We want a bright, metal-looking accent that marks the tail of a small quadcopter. It carries no load beyond handling, and every tenth of a gram counts.

Take the centre of the motor square as origin, the ground as z = 0 and the tail toward +y. Two round seats stand at (±7.4, 17.6) with tops at z = 22.4 and holes 1.76 mm across. About 2.5 mm down, the holes open into the hollow hull, above the battery's bay. A 1.1 mm wall also supports the part. It runs from (0, 17) out to (±12.2, 13.6) and forward to (±11.7, 4.4), with its top at about z = 23, 21.4 and 19.6 at those points. Above each seat the wall is cut away, 2.8 mm across and centred on the hole.

The canopy ends ahead of it at y = 13.5, where it is about 10 mm wide. Propellers sweep 22.6 mm round (±30, 30), no lower than z = 24.5. Make it for 200,000 aircraft a year, one on each.

An accent with no load can be a thin moulding, and paint gives the metal look without metal's mass. I make it in ABS, injection moulded and painted silver except on its pegs, so that glue grips bare plastic there.

It is one bridge across the tail with two wings that reach forward over the supporting wall. Its underside follows the wall's top, so it rests along the wall as well as on the two seats. The middle is about 1 mm thick. Two ridges stand higher beside it, near x = ±7.6, outside the propellers' sweep; from there the wings fall away outward and pass below the blades.

Two 1.6 mm pegs, 2.5 mm long with tapered tips, enter the 1.76 mm holes. The 0.08 mm all round is for glue, about 1 mm³ a peg. The holes have no spare depth to take a surplus: the pegs end level with the holes' open lower ends, and what they push ahead of them can drop into the battery's bay. So the glue goes on the pegs as a thin film, never into the holes, and the bay is looked over before the battery goes in. The visible edges are rounded at 0.3 mm.

The part in CadQuery (millimetres):

```python
"""Tail trim."""

import math
import cadquery as cq

SEAM = 10                        # a level well below the trim, where the solids that shape its top and underside end
LEAD_IN = 0.3
TRIM_RIDGE = [(0, 20.8), (6, 23.3), (12, 24.8), (18, 24.8), (24, 23.5)]
TRIM_TOP, TRIM_UNDER = [(6, -0.8), (7.2, 0), (8, 0), (17, -4.4)], [(8.9, -1.8), (17, -5.7)]
TRIM_PLAN = [(6.4, 15.4), (7.9, 15.2), (11.5, 12.7), (10.3, 2.2), (12.4, 5), (15.7, 7.3), (14.3, 15.4), (12.1, 18.7), (8.1, 23.8), (6, 22.3)]
TRIM_PEG_AT = (7.4, 17.6)
TRIM_PEG_D = 1.6
TRIM_SEAT_Z = 22.4
TRIM_EDGE, TRIM_BLEND = 0.3, 0.7


def both_sides(half):
    """A closed outline from its half, mirrored in the first coordinate."""
    return [*half, *((-a, b) for a, b in reversed(half))]


TRIM_PEGS = [(side * TRIM_PEG_AT[0], TRIM_PEG_AT[1]) for side in (-1, 1)]


def turned(profile):
    """A solid of revolution about z from (radius, height) corners."""
    return cq.Workplane("XZ").polyline(profile).close().revolve(360, (0, 0, 0), (0, 1, 0))


def under_trim(section, blend=0):
    """All that lies under a section that runs along the trim's ridge."""
    rows = []
    for y, z in TRIM_RIDGE:
        outline = both_sides([*((x, z + drop) for x, drop in section), (section[-1][0], SEAM)])
        row = cq.Face.makeFromWires(cq.Wire.makePolygon([cq.Vector(a, y, b) for a, b in outline], close=True))
        if blend:
            row = row.fillet2D(blend, [v for v in row.Vertices() if abs(v.X) < section[-1][0] - 1])
        rows.append(row.outerWire())
    return cq.Workplane(obj=cq.Solid.makeLoft(rows))


plan = (
    cq.Sketch()
    .polygon([*both_sides(TRIM_PLAN), TRIM_PLAN[0]])
    .vertices()
    .filter(lambda v: abs(v.X) > 14 and v.Y > 10 or 12 < abs(v.X) < 14)
    .fillet(6)
    .reset()
    .vertices()
    .filter(lambda v: any(math.dist((abs(v.X), v.Y), corner) < 0.01 for corner in TRIM_PLAN))
    .fillet(2 * TRIM_EDGE)
    .reset()
)
trim = (
    cq.Workplane("XY", origin=(0, 0, 12))
    .placeSketch(plan)
    .extrude(16)
    .intersect(under_trim(TRIM_TOP, TRIM_BLEND))
)
top = [edge for face in trim.faces().vals() if face.normalAt().z > 0.5 for edge in face.Edges()]
trim = trim.newObject([edge for edge in top if sum(map(edge.isSame, top)) == 1]).fillet(TRIM_EDGE)
trim = trim.cut(under_trim(TRIM_UNDER))

peg = turned([(0, TRIM_SEAT_Z - 2.5), (TRIM_PEG_D / 2 - LEAD_IN, TRIM_SEAT_Z - 2.5), (TRIM_PEG_D / 2, TRIM_SEAT_Z - 2.2), (TRIM_PEG_D / 2, TRIM_SEAT_Z), (1.2, TRIM_SEAT_Z), (1.25, 23.5), (0, 23.5)])
for x, y in TRIM_PEGS:
    trim = trim.union(peg.translate((x, y, 0)))

result = trim
```
